This piece is the foot of a plug-in relay: it holds eleven tube pins of 2.38 mm on a 19.05 mm circle and guides them into a socket. Heights count from the socket's top face. Below it the socket accepts a post of 8 x 15 mm with a key 2.2 mm wide reaching 5.1 mm from the axis, midway between pins 1 and 11. Each pin is set with a collar of 2.8 x 0.4 mm below and a 3.6 mm flare above a floor 2.5 mm up. The contact deck stands at 5 mm on four legs at (±12.5, ±10), with 2 mm pegs to be staked underneath. A polycarbonate cover 36 mm square with 1.3 mm walls sits at 5 mm; its windows, 11.6 mm wide, span 8.85 to 11 mm on the two x sides, where 11.8 mm tongues reach down to 2.4 mm. Users pull the cover with up to 60 N. Neighbouring pins may differ by 220 V, and soldering heats them. Make 300,000 yearly.

Solder heat at the pins and 220 V between them point to glass-filled PBT of class V-0, injection moulded, with a slide on each side for the cover's catches.

The post is hollow with walls of about 1.5 mm, so it does not sink, and its end is chamfered to find the bore. The key stops 1 mm short of the tip.

The floor is 2.5 mm thick, with a counterbore under each hole for the collar and a 0.3 mm radius above for the flare. Flares of adjacent pins are only 1.8 mm apart, so a fence 1 mm high and 1 mm thick stands between them and lengthens the surface path to nearly 4 mm.

A 36 mm flange carries the cover and has notches for its tongues. Inside it a rim rises to 7.5 mm, and to 13.2 mm only at the two catches. These tabs are too stiff to flex out of the cover's way: pressed back 0.55 mm at the barb, 4.5 mm above the flange, they would strain by 1.5 x 1.3 x 0.55 / 4.5² = 5%, and glass-filled PBT breaks at about 2.5%. The cover's walls, free for 25 mm between their rounded corners, bow out over the barbs instead. Each barb is 11.2 mm wide, flat below to hold the cover and sloped above to let it on.

The model, in CadQuery:

```python
"""Plug base."""

from math import cos, radians, sin, tan
import cadquery as cq

DRAFT = 0.6
PLAY = 0.2
SNUG = 0.1
PINS = range(1, 12)
PIN_D = 2.38
PIN_R = 19.05 / 2
SPIGOT_D, SPIGOT_L, KEY_W, KEY_R = 8, 15, 2.2, 5.1
WALL = 1.3
RIB = 1
BOSS_D = 27
BASE_HALF, BASE_CORNER, FLOOR_T, FLANGE_Z, FLANGE_TOP, RIM_TOP, TAB_TOP = 18, 5.4, 2.5, 2.4, 5, 7.5, 13.2
COVER_T = 1.3
NOTCH_Y, BARB_Y, BARB_Z, BARB_H, BARB = 6, 5.6, 9, 1.8, 0.65
RIM_HALF = BASE_HALF - COVER_T - 0.1
PIN_BEND = 0.3
COLLAR_D = 2.8
COLLAR_H = 0.4
LEG_X = 12.5
LEG_Y = 10
PEG_D = 2
LEGS = [(i * LEG_X, j * LEG_Y) for i in (-1, 1) for j in (-1, 1)]


def pin_angle(n):
    return 90 + (n - 0.5) * 360 / len(PINS)


def pin_at(n, r=PIN_R):
    return r * cos(radians(pin_angle(n))), r * sin(radians(pin_angle(n)))


def level(z, y=0):
    return cq.Workplane("XY", origin=(0, y, z))


def rounded(w, h, r):
    """A rectangle with corner radius r."""
    return cq.Sketch().rect(w, h).vertices().fillet(r)


corner = BASE_CORNER - COVER_T
lean = tan(radians(DRAFT))
rim_h = TAB_TOP - FLANGE_TOP
inner = RIM_HALF - WALL

rim = level(FLANGE_TOP).placeSketch(rounded(2 * RIM_HALF, 2 * RIM_HALF, corner)).extrude(rim_h, taper=DRAFT)
rim = rim.cut(
    level(FLANGE_TOP).placeSketch(rounded(2 * inner, 2 * inner, corner - WALL)).extrude(rim_h, taper=-DRAFT)
)
for s in (-1, 1):  # the rim stays high only at the two catches
    gap = [
        (s * (NOTCH_Y + 1), RIM_TOP),
        (s * BASE_HALF, RIM_TOP),
        (s * BASE_HALF, TAB_TOP),
        (s * (NOTCH_Y + 1 - (TAB_TOP - RIM_TOP) * lean), TAB_TOP),
    ]
    y = s * (NOTCH_Y - 1.3)
    slit = [
        (y - 0.6, TAB_TOP - 1),
        (y + 0.6, TAB_TOP - 1),
        (y + 0.6 + lean, TAB_TOP),
        (y - 0.6 - lean, TAB_TOP),
    ]
    for points in (gap, slit):
        rim = rim.cut(cq.Workplane("YZ").polyline(points).close().extrude(BASE_HALF, both=True))

flange = (
    level(FLANGE_Z)
    .placeSketch(rounded(2 * BASE_HALF, 2 * BASE_HALF, BASE_CORNER))
    .extrude(FLANGE_TOP - FLANGE_Z)
    .cut(
        level(FLANGE_Z)
        .pushPoints([(-BASE_HALF, 0), (BASE_HALF, 0)])
        .rect(2 * (BASE_HALF - RIM_HALF), 2 * NOTCH_Y)
        .extrude(FLANGE_TOP - FLANGE_Z)
    )
)
base = flange.union(rim)

for s in (-1, 1):
    barb = [
        (s * (RIM_HALF - PLAY), BARB_Z),
        (s * (RIM_HALF + BARB), BARB_Z),
        (s * (RIM_HALF + BARB), BARB_Z + 0.5),
        (s * (RIM_HALF - PLAY), BARB_Z + BARB_H),
    ]
    base = base.union(cq.Workplane("XZ").polyline(barb).close().extrude(BARB_Y, both=True))

# pin boss and keyed spigot
base = base.union(level(FLANGE_Z).circle((BOSS_D + 1) / 2).extrude(-FLANGE_Z, taper=DRAFT))
base = base.cut(level(FLANGE_TOP).circle((BOSS_D - 3) / 2).extrude(FLOOR_T - FLANGE_TOP, taper=DRAFT))
spigot = level(0).circle(SPIGOT_D / 2).extrude(-SPIGOT_L, taper=DRAFT).faces("<Z").edges().chamfer(0.6)
key = level(0, KEY_R / 2).placeSketch(rounded(KEY_W, KEY_R, 0.6)).extrude(1 - SPIGOT_L, taper=DRAFT)
base = base.union(spigot).union(key)
base = base.cut(level(FLOOR_T).circle((SPIGOT_D - 3) / 2).extrude(1.5 - SPIGOT_L - FLOOR_T, taper=DRAFT))

pins = [pin_at(n) for n in PINS]
base = base.cut(level(0).pushPoints(pins).circle(PIN_D / 2).extrude(FLOOR_T))
base = base.cut(level(0).pushPoints(pins).circle(COLLAR_D / 2 + 0.05).extrude(COLLAR_H))
base = (
    base.edges("%CIRCLE")
    .filter(lambda e: abs(e.Center().z - FLOOR_T) < SNUG)
    .edges(cq.selectors.RadiusNthSelector(0))
    .fillet(PIN_BEND)
)

# lengthen the creepage between the pins
fences = level(FLOOR_T).polarArray(PIN_R, pin_angle(0.5), 360, len(PINS)).rect(5.4, RIB).extrude(RIB, taper=DRAFT)
base = base.union(fences)
base = base.cut(level(FLANGE_Z).pushPoints(LEGS).circle((PEG_D + PLAY) / 2).extrude(FLANGE_TOP - FLANGE_Z))

result = base
```
